Something has to hold the spray gun on a painting robot's tool flange. Take the flange's centre as datum, with x pointing toward the gun. The flange has four M6 threads on a 50 mm circle, at 45 degrees to x, and a 6 mm dowel at x 25. The gun's square back, 42 mm wide, is centred at x 48 and takes two M6 screws 13 mm to each side.

The hose conduit ends in a fitting with an M20 x 1.5 thread at x 110, on the robot's side. An earth lead comes out through that fitting and needs an M5 screw at x 180, so that it can bend gently. Allow for the robot's full 10 kg payload at the gun's position, three times over for hard stops. Overspray and thinners are constant. One per robot, 300 a year.

All the fixings lie in one plane, so a flat bar does the job without a bend: 226 x 54 mm, laser-cut from 6.35 mm S235 and zinc plated. It starts 31 mm behind the flange's centre and ends at x 195, 15 mm past the earth screw.

The width leaves 4 mm beside the heads of the flange screws. The weakest section runs through the front pair of those screws, 30 mm from the gun. Three times 98 N there gives 294 x 30.3 / 274 mm³ = 33 MPa, far below yield.

Stiffness and threads therefore set the thickness. At 6.35 mm the conduit's fitting gets four full pitches, and the M5 earth screw also holds without a nut. The dowel hole is reamed so that the bar returns to its place on the flange; the six M6 screws pass through plain 6.6 mm holes. Their 0.3 mm of play leaves the angle a little free: the bar can turn 0.4 degrees either way about its one dowel, 46 mm from the farthest screws, and the gun 1.3 degrees on its own two screws. So the gun should come off together with its bar; if that goes back at the other end of its play, the ends of a 300 mm spray fan shift by only 2 mm.

The part in build123d (millimetres):

```python
"""Gun bracket."""

from collections import namedtuple
from build123d import *

HAND = 131  # wrist centre to tool face
LEAD = 0.5
DRILL_POINT = 0.6
NOTCH_W, NOTCH_L = 4, 16  # each axis has a notch in both its links; at its zero a gauge blade enters the two at once
EARTH_M = 5
Thread = namedtuple("Thread", "pitch clear head key")
METRIC = {3: Thread(0.5, 3.4, 5.5, 2.5), 4: Thread(0.7, 4.5, 7, 3), 5: Thread(0.8, 5.5, 8.5, 4), 6: Thread(1, 6.6, 10, 5), 8: Thread(1.25, 9, 13, 6),
          10: Thread(1.5, 11, 16, 8), 12: Thread(1.75, 13.5, 18, 10), 16: Thread(2, 18, 24, 14)}
X, Y, Z = Vector(1, 0, 0), Vector(0, 1, 0), Vector(0, 0, 1)
CENTRE = [(0, 0)]


def ring(pcd, count, start=0):
    """Points on a bolt circle."""
    return [(p.position.X, p.position.Y) for p in PolarLocations(pcd / 2, count, start).local_locations]


def facing(way, x=0, y=0, z=0):
    """The plane through a point that looks along way."""
    return Plane((x, y, z), Y if abs(way.X) == 1 else X, way)


Reducer = namedtuple("Reducer", "name ratio od thick pcd count screw body rear out carrier spigot spigot_h out_pcd out_count out_screw dowel bore grams")
A5_REDUCER = Reducer("strain wave reducer, flat unit 20 with input shaft, 100 to 1, 28 N m", 100, 70, 25, 64, 12, 3, 54, 0, 32, 48, 12, 3, 30, 8, 5, 3, 0, 750)
A6_REDUCER = A5_REDUCER._replace(name="strain wave reducer, flat unit 20, 50 to 1, 17 N m", ratio=50, spigot=14, out_pcd=23, out_count=6, out_screw=4, bore=9, grams=650)
Cut = namedtuple("Cut", "kind plane spots size depth above cored fit pitch through ledge drilled", defaults=(0, 0, 0, False, 0, False, 0, 0))


def drill(plane, spots, d, depth, above=0):
    """A through hole."""
    return Cut("drill", plane, spots, d, depth, above, through=True)


def clearance(plane, spots, screw, depth, above=0):
    return drill(plane, spots, METRIC[screw].clear, depth, above)


def tap(plane, spots, screw, depth, through=False, pitch=0, above=0):
    return Cut("tap", plane, spots, screw, depth, above, pitch=pitch or METRIC[screw].pitch, through=through)


def ream(plane, spots, d, depth, through=False):
    return Cut("ream", plane, spots, d, depth, fit=True, through=through)


def zero_notch(plane, radius, angle, depth, above=0):
    """A slot that runs outward from radius."""
    return Cut("notch", Plane(plane.location * Rot(0, 0, angle - 90) * Pos(0, radius + NOTCH_L / 2)), CENTRE, (NOTCH_W, NOTCH_L, NOTCH_W / 2), depth, above)


def tap_drill(cut):
    return round(cut.size - cut.pitch + 0.01, 1)


def revolved(points, axis=Axis.Z):
    """A solid of revolution from (radius, height) corners, about z or x."""
    with BuildPart(mode=Mode.PRIVATE) as solid:
        with BuildSketch(Plane.XZ):
            Polygon(*(points if axis == Axis.Z else [(h, r) for r, h in points]), align=None)
        revolve(axis=axis)
    return solid.part


def cutter(cut):
    """The metal that one feature takes away."""
    top, floor = cut.above, -cut.depth
    if cut.kind == "face":
        return Solid.make_box(*cut.size, top, Plane((-cut.size[0] / 2, -cut.size[1] / 2, 0)))
    if cut.kind in ("pocket", "notch", "slot"):
        with BuildPart(mode=Mode.PRIVATE) as room:
            with BuildSketch(Plane.XY.offset(floor)):
                width, height, radius = cut.size
                SlotOverall(height, width, rotation=90) if 2 * radius == width else RectangleRounded(width, height, radius)
            extrude(amount=top - floor)
        return room.part
    if cut.kind == "spigot":
        r, outside = cut.size[0] / 2, cut.size[1] / 2
        return revolved([(r - LEAD - 1, 1), (r, -LEAD), (r, floor), (outside, floor), (outside, 1)])
    r = cut.size / 2
    rim = [(r + LEAD, top), (r, -LEAD)] if cut.kind in ("bore", "mouth") and cut.fit else [(r, top)]
    core, deeper = (tap_drill(cut) / 2, max(2 * cut.pitch, cut.drilled - cut.depth)) if cut.kind == "tap" else (r - 0.1, 1)
    pilot = [(core, floor), (core, floor - deeper)] if cut.kind in ("tap", "ream") and not cut.through else []
    outline = [*rim, (r, floor), *pilot]
    return revolved([(0, top), *outline, (0, outline[-1][1] - (DRILL_POINT * outline[-1][0] if cut.drilled else 0))])


def machine(cuts):
    """Takes a table of features out of the part that is being built."""
    for cut in cuts.values():
        tool = cutter(cut)
        add([cut.plane.location * Pos(spot) * tool for spot in cut.spots], mode=Mode.SUBTRACT)


def plate(width, height, radius, at=(0, 0)):
    """A rounded rectangle."""
    with BuildSketch(mode=Mode.PRIVATE) as outline:
        with Locations(at):
            RectangleRounded(width, height, radius)
    return outline.sketch


def output_bolts(reducer):
    return ring(reducer.out_pcd, reducer.out_count, 180 + 180 / reducer.out_count)


def output_dowel(reducer, plane, through=0):
    """The hole, between two of the bolts, for the dowel that clocks a link on a reducer's output."""
    return ream(plane, [(-reducer.out_pcd / 2, 0)], reducer.dowel, through or reducer.dowel + 1, bool(through))


def make_flat(outline, thick, holes=(), windows=(), cuts=None):
    """A laser-cut plate; holes are (points, diameter)."""
    with BuildPart() as part:
        with BuildSketch():
            add(outline)
            for points, d in holes:
                with Locations(*points):
                    Circle(d / 2, mode=Mode.SUBTRACT)
            for window in windows:
                add(window, mode=Mode.SUBTRACT)
        extrude(amount=thick)
        machine(cuts or {})
    return part.part


A6_SEAT = 84
Turned = namedtuple("Turned", "outside inside cuts", defaults=((), {}))
FLANGE_T, FLANGE_RECESS = HAND - A6_SEAT - A6_REDUCER.out, 10.5  # 6.5 stay free over the screws' heads


def steps(*lengths):
    """A stepped outline from z, diameter, z, diameter ... z."""
    return [(d, z) for z0, d, z1 in zip(lengths[::2], lengths[1::2], lengths[2::2]) for z in (z0, z1)]


TOOL_FACE, TOOL_SCREWS = facing(Z, z=FLANGE_T), ring(50, 4, 45)  # ISO 9409-1-50-4-M6
TOOL_FLANGE = Turned(steps(0, 63, FLANGE_T), steps(0, A6_REDUCER.spigot, FLANGE_T - FLANGE_RECESS, 31.5, FLANGE_T),
                     {"output holes": clearance(TOOL_FACE.offset(-FLANGE_RECESS), output_bolts(A6_REDUCER), 4, FLANGE_T - FLANGE_RECESS),
                      "A6 dowel hole": output_dowel(A6_REDUCER, TOOL_FACE.offset(-FLANGE_RECESS), FLANGE_T - FLANGE_RECESS), "A6 zero notch": zero_notch(TOOL_FACE, 28, 180, FLANGE_T),
                      "tool threads": tap(TOOL_FACE, TOOL_SCREWS, 6, FLANGE_T, through=True), "tool dowel hole": ream(TOOL_FACE, [(25, 0)], 6, 8)})
BRACKET, BRACKET_X, GUN_X, GUN_SCREWS = (226, 54), 82, 48, [(0, -13), (0, 13)]
BRACKET_T = 6.35
SPINE_X = 110
SPINE_M = 20
BRACKET_TOP = Plane.XY.offset(BRACKET_T)
BRACKET_CUTS = {"dowel hole": ream(BRACKET_TOP, TOOL_FLANGE.cuts["tool dowel hole"].spots, 6, BRACKET_T, through=True),
                "earth thread": tap(BRACKET_TOP, [(SPINE_X + 70, 0)], EARTH_M, BRACKET_T, through=True),
                "conduit thread": tap(BRACKET_TOP, [(SPINE_X, 0)], SPINE_M, BRACKET_T, through=True, pitch=1.5)}

holes = [(TOOL_SCREWS + [(GUN_X + x, y) for x, y in GUN_SCREWS], METRIC[6].clear)]

result = make_flat(plate(*BRACKET, 2, (BRACKET_X, 0)), BRACKET_T, holes, cuts=BRACKET_CUTS)
```
